Two supply lines on our valve skid can be emptied at the skid. Each drain branch ends in a pipe bend that points straight down over an open floor drain, and I need the last piece of pipe below it.

Take the bend's lower end as datum; it is a 70 x 2 weld end. A splash bell, open at the bottom, is welded round your piece. Its 1.5 mm roof has a 70 mm hole and its top face lies 50 mm below the datum; its rim lies 110 mm below. The liquid must leave inside the bell, and the last drops shouldn't creep along the roof.

Product and cleaning liquid run through at up to 95 C, without pressure, as the end is open. Wetted faces are 0.8 µm Ra or better. We build 80 a year.

The bend settles the section: 70 x 2 dairy tube, so that bore and outside run on without a step at the weld. It is 316L because product and cleaning liquid wet it. Both ends are sawn square, which the butt weld to the bend needs, and the tube is then polished.

The length is the one real choice, and I make it 70 mm. The first 50 mm keep the bell's roof clear of the butt weld, so that each weld can be reached by itself. The tube then passes through the 1.5 mm roof and stands out about 18 mm below it. That free end is a drip edge: drops fall from it instead of spreading along the roof. About 40 mm remain from there to the bell's rim, so the skirt surrounds the outlet and catches spray thrown sideways.

The part in CadQuery (millimetres):

```python
"""Down tube. z = 0 is its free lower end; the bend's lower end, the brief's datum, is at z = 70."""

import cadquery as cq

LINE_WALL = 2
DOWN_TUBE = 70

d = 2 * 35
length = DOWN_TUBE
wall = LINE_WALL

tube = cq.Workplane("XY").circle(d / 2).circle(d / 2 - wall).extrude(length)

result = tube
```
